Owners of a hull-cleaning robot must be able to take out its brush with one screw a side and the side covers left on. Design the piece that joins each end of the brush's fixed 10 mm axle to the cover: taking the axle's end face as datum, that end has a 7 mm seat 2.3 mm deep with an M5 thread behind it, a track wheel with a 10.24 mm bore turns centred 11 mm out, and the cover, 3 mm thick there, has a 10.2 mm hole whose outer face is at 41 mm. The wheel may press with 150 N when the robot is set down on a curved surface, everything runs in salt water, and 400 are needed a year.

This piece is a bearing journal, a locating spigot and a spacer at once, so it is turned, with spigot, journal and bore cut in one chucking to stay true. In 316 it needs no coating for salt water, only passivating. Salt water left standing in the tight gaps round the spigot and under the collar can still pit it, so the robot is rinsed in fresh water after use.

The journal is 10 mm across and 41 mm long, which brings its 12 mm collar onto the cover's outer face. A spigot of 6.9 mm, 2 mm long, centres the axle. An M5 screw passes the 5.2 mm bore and clamps everything. With the screw out, the stub slides outward through the cover and the axle end is free.

The wheel's load acts about 28 mm from the cover. 150 N × 28.5 mm over the hollow section's 91 mm³ gives 47 MPa, well under the yield of 316. Small chamfers lead the spigot into its seat and the journal into the wheel.

The model, in CadQuery:

```python
"""Brush stub. It passes the side cover, carries the middle road wheel and centres the brush axle. With its screw out it is drawn outward, and the brush comes free."""

import cadquery as cq

AXLE_D = 10
COVER_X = 209
SPROCKET_X = 168
STUB_SPIGOT_D, STUB_SPIGOT_L, STUB_BORE, STUB_COLLAR_D, STUB_COLLAR_T = 7, 2, 5.2, 12, 1

STUB_L = COVER_X - SPROCKET_X
STUB_PLAY = 0.1
STUB_LEAD = 0.3


def stub(d, length, hole, seat, collar_t):
    """A hollow journal on z = 0, with a spigot for that seat below it and a collar on top."""
    bore, spigot, r, collar = hole / 2, (seat - STUB_PLAY) / 2, d / 2, STUB_COLLAR_D / 2
    return (
        cq.Workplane("XZ")
        .polyline([(bore, -STUB_SPIGOT_L), (spigot - STUB_LEAD, -STUB_SPIGOT_L), (spigot, STUB_LEAD - STUB_SPIGOT_L), (spigot, 0), (r - STUB_LEAD, 0),
                   (r, STUB_LEAD), (r, length), (collar, length), (collar, length + collar_t), (bore, length + collar_t)])
        .close()
        .revolve(360, (0, 0), (0, 1))
    )


BRUSH_STUB = (AXLE_D, STUB_L, STUB_BORE, STUB_SPIGOT_D, STUB_COLLAR_T)

result = stub(*BRUSH_STUB)
```
